A plastic granulator's hopper tips back 55° and comes to rest, through a rubber buffer of 40 mm diameter, on a part that caps a 35 mm square steel post. Measured from the left front corner of the post's top, the buffer's centre comes down 38.5 mm to the right and 17 mm behind, with its face rising 6° toward the rear. Lifting the hopper off takes an estimated 62 N at a handle 596 mm from the hinge, and the rest is 175 mm from it, so the buffer presses with about 62 × 596/175 = 211 N, more if the hopper drops; hands pass close by on the right during cleaning, and 300 are made a year.

The post's top alone would catch less than half of the buffer's width, since the buffer reaches 23.5 mm past the post's right face. A strap on top carries the rest. It is S235, so that it can be welded to the post, laser cut and folded once.

The strap is 35 mm wide, like the post, and 4 mm thick. If the whole 211 N came at the buffer's far edge, the strap would see 211 × 23.5/(35 × 4²/6) = 53 MPa beside the post. That leaves a factor of about four before S235 yields, for a hopper that is let fall; this is to be tested.

It is 90 mm long and runs on past the buffer. The free end is turned down 24 mm, so that a cleaning hand meets a bend of 8 mm outer radius and not a cut edge.

The part in CadQuery (millimetres):

```python
"""Rest strap.

x runs right, y to the rear, z up. The origin is on the strap's top face, at the middle of its left end:
17.5 behind the left front corner of the post's top, and 4 above it.
"""

import cadquery as cq

POST = 35
STRAP_T, STRAP_L, STRAP_DROP = 4, 90, 24

# Section of a folded sheet: inside radius STRAP_T, outside radius 2 * STRAP_T
strap = (
    cq.Workplane("XZ")
    .moveTo(0, 0)
    .lineTo(STRAP_L - 2 * STRAP_T, 0)
    .tangentArcPoint((STRAP_L, -2 * STRAP_T), relative=False)
    .lineTo(STRAP_L, -STRAP_DROP)
    .lineTo(STRAP_L - STRAP_T, -STRAP_DROP)
    .lineTo(STRAP_L - STRAP_T, -2 * STRAP_T)
    .tangentArcPoint((STRAP_L - 2 * STRAP_T, -STRAP_T), relative=False)
    .lineTo(0, -STRAP_T)
    .close()
    .extrude(POST / 2, both=True)
)

result = strap
```
